The user raises an empty platform in a sewing table with a hand lever. This part is its right-hand end, from cross tube to grip. Datum: the turning axis, 4.3 mm below the table board, and the plane of the lifting arm (x = 0, right positive).

- Joins a cross tube, bore 8.4 mm, parallel to the axis and 140 mm from it, ending at x = -85.
- Turns in a bearing with an 8.6 mm channel, from x = 25 to 39, and slides 15 mm to the right; stopped at both ends of the slide.
- Swings from 69° below level to nearly level.
- Lifting takes 5 N m, and up to 8.6 N m while a catch pushes the lever aside. Locked, a hook presses on the arm with 150 N, 21 mm from the axis.
- Raised, a catch 88 mm in front of the axis reaches 62 mm below the board near x = -10; fingers need 25 mm from it.
- Raised, nothing lower than 112 mm below the board.
- 20,000 a year.

Arm, bearing, handle and grip can all be one bent rod. I use 8 mm S355, which fits the bearing and the tube's bore. It yields at 17.8 N m, about twice the 8.6 N m of lifting. Locked, the 150 N acts 32 mm from the bearing's middle and gives 95 MPa.

The straight in the bearing is 49 mm between arm and handle: 14 mm of bearing, 15 mm of slide and 10 mm at each end, where the bends act as stops.

The handle runs out 182 mm and returns to a 90 mm grip that points left, 136 mm from the axis. Lifting then takes 37 N at the grip, and up to 63 N at the catch. Raised, the grip reaches about 94 mm below the board, inside the limit, and stays 26 mm clear of the catch.

Every bend has a 12 mm radius, for one tool on the CNC bender. The rod enters the tube by 20 mm, is welded there and is powder coated afterwards.

The model, in CadQuery:

```python
"""Lever, drawn lowered. y and z start at the turning axis, but x starts at the table's middle: the lifting arm, x = 0 in the brief, is at x = 343 here."""

from math import cos, radians, sin
import cadquery as cq

ROD = 8
ROD_BEND = 12
ROD_CHAMFER = 0.5
LEVER_ARM, LEVER_SLOPE, LEVER_X = 140, 69, (-362, 343)
BAR_X = (-342, 258)
BAR_SOCKET = 20
HANDLE_X, HANDLE_ARM, GRIP_ARM, GRIP_SLOPE, GRIP_L = 392, 182, 136, 102, 90


def polar(length, slope):
    """y and z of a point on the lever, its slope measured down from the front."""
    return -length * cos(radians(slope)), -length * sin(radians(slope))


BAR_AT = polar(LEVER_ARM, LEVER_SLOPE)
LEVER_PATH = [(BAR_X[1] - BAR_SOCKET, *BAR_AT), (LEVER_X[1], *BAR_AT), (LEVER_X[1], 0, 0), (HANDLE_X, 0, 0),
              (HANDLE_X, *polar(HANDLE_ARM, LEVER_SLOPE)),
              *[(x, *polar(GRIP_ARM, GRIP_SLOPE)) for x in (HANDLE_X, HANDLE_X - GRIP_L)]]

line = cq.Wire.makePolygon([cq.Vector(*p) for p in LEVER_PATH]).fillet(ROD_BEND)

result = (
    cq.Workplane("YZ", origin=LEVER_PATH[0])
    .circle(ROD / 2)
    .sweep(line)
    .faces("%PLANE")
    .edges()
    .chamfer(ROD_CHAMFER)
)
```
